A panel gripper hangs at an angle from a robot's tool face. This piece is the spacer between two aluminium plates, and is welded to both.

- Lower plate: a Ø160 disc, 12 mm thick, on the tool face. Six M10 cap screws on Ø125, with Ø16 heads, stay accessible and need a weld land inside them.
- Upper plate: 176 × 130 mm. Its underside crosses the tool axis 120 mm from the tool face, tilted by 33°.
- Gripper and panel bend the joint with up to 320 N m.
- The gripper must not sway when the robot stops.
- It counts toward the robot's payload.
- One per robot, 1,500 a year.

A round tube resists bending equally in every direction, which suits a tool that is turned all ways. It also needs only two saw cuts, one square and one at 33°, and one drilled hole.

The screw heads set the diameter. Their inner edges lie at a radius of 62.5 − 8 = 54.5 mm, so a Ø90 tube leaves a land of 9.5 mm for the fillet weld. The weld's leg of 6 mm ends 3.5 mm short of the heads; on a much wider tube they would sit on the weld.

With an 8 mm wall the section modulus is 38,900 mm³, and 320 N m makes 8 MPa. That is far below what 6061 keeps beside a weld, so the wall serves stiffness and gives the weld enough metal.

The tube starts on the disc, 12 mm from the tool face, and is 108 mm long on its axis. The mitre makes one side 58 mm longer than the other. It is powder coated after welding, with its plates.

Neither plate has an opening inside the tube, so without a vent the last weld would shut in hot air, which blows out through the molten metal. A Ø4 hole through the wall lets it out, 60 mm from the tool face and midway between the long and the short side. Its edge sees three times the tube's stress, about 25 MPa, and lies over 40 mm from either weld, in metal that keeps its strength. The hole stays open during welding, and is plugged while the piece is washed and coated.

CAD program (CadQuery, mm):

```python
"""Adapter tube."""

import cadquery as cq

ADAPTER_L = 120
ADAPTER_ANGLE = 33
ADAPTER_TUBE = (90, 8)
ADAPTER_T = 12
VENT_D, VENT_Z = 4, 60  # lets the hot air out while the plates are welded on

tube = (
    cq.Workplane("XY", origin=(0, 0, ADAPTER_T))
    .circle(ADAPTER_TUBE[0] / 2)
    .circle(ADAPTER_TUBE[0] / 2 - ADAPTER_TUBE[1])
    .extrude(2 * ADAPTER_L - ADAPTER_T)
)

above_mitre = (
    cq.Workplane("XY", origin=(0, 0, ADAPTER_L))
    .transformed(rotate=(0, ADAPTER_ANGLE, 0))
    .rect(4 * ADAPTER_TUBE[0], 4 * ADAPTER_TUBE[0])
    .extrude(2 * ADAPTER_L)
)

vent = (  # through one wall only
    cq.Workplane("XZ", origin=(0, ADAPTER_TUBE[0] / 2, VENT_Z))
    .circle(VENT_D / 2)
    .extrude(1.5 * ADAPTER_TUBE[1], both=True)
)

result = tube.cut(above_mitre).cut(vent)
```
